- Elbow-shaped link between a robot arm's first two joints.
- Datum: the first joint's plane, its axis along z. The second axis is level, lies along x at z = 118.75, and crosses the first. Its joint plane is x = 0, and the link stands on the +x side.
- At each joint an aluminium collar is bonded in: 81.4 across, then from 11 to 19 mm off the joint plane a sleeve 75.6 across.
- The joint modules reach inside: 64 across to 29 mm from their planes, and 40 across to 36.
- A flat bus lead with a six-way plug of 2 mm pitch runs from one to the other.
- Peak load 42 Nm; low weight matters.
- Sun, dust and dew. 3 a year, without moulds.

A curved shell with two crossed sockets and a hidden duct suits powder printing, and three a year would never pay for a mould. PA12 is light and tough enough.

Each end has a socket of 75.9 mm, which leaves 0.15 for glue round the sleeve. At 42 Nm of bending the glue sees about 1.2 MPa. The outside is 83 mm at the mouth and narrows a little behind it, so 3 to 3.5 mm of wall remain. Behind each socket a dome clears the module.

Between the domes the neck is an oval of about 42 x 66, solid except for the lead's duct. It bends to about 4 MPa at the peak, so the bulk is there for stiffness, as nylon is soft. The duct is 26 x 12 with rounded turns, wide enough for the plug. It opens into both domes, so loose powder can be blown out. Lacquer closes the surface.

The model, in build123d:

```python
"""Shoulder."""

import math
from typing import NamedTuple
from build123d import *

SHOULDER_H = 118.75
BOND = 0.15
HEAD_ROOM = [(36, 24), (34, 30), (24, 38.5), (9, 43)]  # radius, height of the dome over a large module
SHOULDER_DUCT = [(8, 30), (29, 46), (34, 72), (34, 96)]  # x, z


class Module(NamedTuple):
    """A joint module. Its z runs from the motor to the output, and is 0 between the two shells."""

    name: str
    seat: float  # the diameter that the shells take
    collar: float  # the shells' diameter under the ring
    motor: tuple  # stator outside, inside
    cross: tuple  # crossed roller bearing: bore, outside, width
    cup: float  # flexspline
    spline: float  # circular spline
    count: int  # screws in a circle
    nose: tuple  # flexspline screws: size, circle
    reach: int  # length of the radial screws
    sleeve: tuple  # the collar's end that is bonded into a shell: diameter, length
    flange: tuple  # screws of the flange on the bearing's outer ring: size, circle
    lock: float  # thread of the lock ring on its inner ring
    boss: float  # the flexspline's


LARGE = Module("Large", 74.5, 81.4, (50, 28), (30, 55, 10), 43, 60, 6, (3, 21), 8, (75.6, 8), (2.5, 62), 28, 27.2)
COLLAR_END = 11
HEAD = [((41.5, 11), (-41.5, 11), 41.5), ((42, 13), (-41, 21), 41.3), ((44, 15), (-37, 32), 40.5), ((47, 16), (-27, 42), 39), ((51, 16), (-10, 47.5), 37), ((57, 15), (15, 49), 34)]
SHOULDER_ROWS = [((-41.5, 11), (41.5, 11), 41.5), ((-40.5, 24), (41.8, 22), 41), ((-30, 38), (42.5, 35), 39), ((-6, 48), (44, 52), 35), ((10, 55), (47, 75), 33)]
CORE = {2: 1.6, 2.5: 2.05, 3: 2.5, 4: 3.3, 5: 4.2, 6: 5, 6.35: 5.1, 8: 6.8, 12: 11}
Y = Vector(0, 1, 0)
CUT, SIDES = Mode.SUBTRACT, (-1, 1)


def sin(a):
    return math.sin(math.radians(a))


def cos(a):
    return math.cos(math.radians(a))


def facing(at, z_dir, x_dir=None):
    return Location(Plane(origin=at, x_dir=x_dir, z_dir=z_dir))


def broken(profile):
    """The corners of a profile; one with a third number is chamfered by so much."""
    out = []
    for k, p in enumerate(profile):
        if len(p) == 2:
            out.append(tuple(p))
            continue
        for q in (profile[k - 1], profile[(k + 1) % len(profile)]):
            share = p[2] / math.dist(p[:2], q[:2])
            out.append((p[0] + (q[0] - p[0]) * share, p[1] + (q[1] - p[1]) * share))
    return out


def outline(points, plane=Plane.XY):
    """A face in that plane; a corner with a third number is rounded by so much."""
    with BuildSketch() as sketch:
        with BuildLine():
            Polyline(*[p[:2] for p in points], close=True)
        make_face()
        for p in points:
            if len(p) == 3:
                fillet(sketch.vertices().sort_by_distance((*p[:2], 0))[0], p[2])
    return sketch.face().moved(Location(plane))


def spun(profile, mode=Mode.ADD):
    """Revolves a profile of (radius, z) about z."""
    revolve(outline(broken(profile), Plane.XZ), Axis.Z, mode=mode)


def drill(bores):
    """Cuts plain, countersunk and tapped holes; a blind one ends in the drill's point."""
    tools = []
    for b in bores:
        r = b.d / 2
        mouth = [(0, 0.5), (b.sink / 2, 0.5), (b.sink / 2, 0), (r, r - b.sink / 2)] if b.sink else [(0, 0), (r, 0)]
        end = [(0, -b.depth - 0.3 * b.d * b.blind)]
        if b.blind and b.thread:
            end = [(CORE[b.d] / 2, -b.depth), (CORE[b.d] / 2, -b.drilled), (0, -b.drilled - 0.3 * CORE[b.d])]
        section = Face(Wire.make_polygon([(x, 0, z) for x, z in mouth + [(r, -b.depth)] + end]))
        tools.append(Solid.revolve(section, 360, Axis.Z).moved(facing(b.at, -b.along)))
    add(tools, mode=CUT)


def turned(profile, bores=()):
    with BuildPart() as part:
        spun(profile)
        if bores:
            drill(bores)
    return part.part


def oval(inner, outer, half):
    a, b = Vector(inner[0], 0, inner[1]), Vector(outer[0], 0, outer[1])
    halves = []
    for side in SIDES:
        out = Y * (side * half)
        points = [(a + b) / 2 + (a - b) * (side * cos(22.5 * k) / 2) + out * sin(22.5 * k) for k in range(9)]
        halves.append(Edge.make_spline(points, [out * (math.pi / 8), out * (-math.pi / 8)], parameters=list(range(9)), scale=False))
    return halves


def smooth(rows, steps=3):
    """More rows, on curves that pass through the given ones and never overshoot them."""
    flat = [(*a, *b, half) for a, b, half in rows]
    rates = [[v - u for u, v in zip(a, b)] for a, b in zip(flat, flat[1:])]
    slopes = [rates[0], *([2 * p * q / (p + q) if p * q > 0 else 0 for p, q in zip(a, b)] for a, b in zip(rates, rates[1:])), rates[-1]]
    for i in range(steps * len(rates) + 1):
        k = min(i // steps, len(rates) - 1)
        t = i / steps - k
        r = [(1 + 2 * t) * (1 - t) ** 2 * a + t * (1 - t) ** 2 * p + t * t * (3 - 2 * t) * b + t * t * (t - 1) * q for a, b, p, q in zip(flat[k], flat[k + 1], slopes[k], slopes[k + 1])]
        yield r[:2], r[2:4], r[4]


def lofted(rows):
    """The solid that runs through the rows."""
    ovals = [oval(*r) for r in smooth(rows)]
    faces = [Shell.make_loft([Wire([pair[k]]) for pair in ovals]).face() for k in (0, 1)]
    return Solid(Shell(faces + [Face(Wire(ovals[k])) for k in (0, -1)]))


def socket_for(m, dome=()):
    """The room in a shell's end: the seat for a collar's sleeve, and that dome behind it."""
    r, end = m.sleeve[0] / 2 + BOND, COLLAR_END + m.sleeve[1]
    return turned([(0, COLLAR_END - 1), (r + 0.4, COLLAR_END - 1), (r + 0.4, COLLAR_END), (r, COLLAR_END + 0.4), (r, end), *dome, (0, dome[-1][1] if dome else end)])


SHOULDER_END = Pos(0, 0, SHOULDER_H) * Rot(0, -90, 0)
TURNED_OVER = Rot(180, 0, 0)

with BuildPart() as part:
    add(lofted(SHOULDER_ROWS + [((a[1], SHOULDER_H - a[0]), (b[1], SHOULDER_H - b[0]), half) for a, b, half in HEAD[::-1]]))
    add([socket_for(LARGE, HEAD_ROOM).moved(end) for end in (Location(), SHOULDER_END * TURNED_OVER)], mode=CUT)
    with BuildLine() as path:
        FilletPolyline(*[(x, 0, z) for x, z in SHOULDER_DUCT], radius=16)
    with BuildSketch(Plane(origin=path.wire() @ 0, x_dir=Y, z_dir=path.wire() % 0)):
        RectangleRounded(26, 12, 5)
    sweep(path=path.wire(), mode=CUT)

result = part.part
```
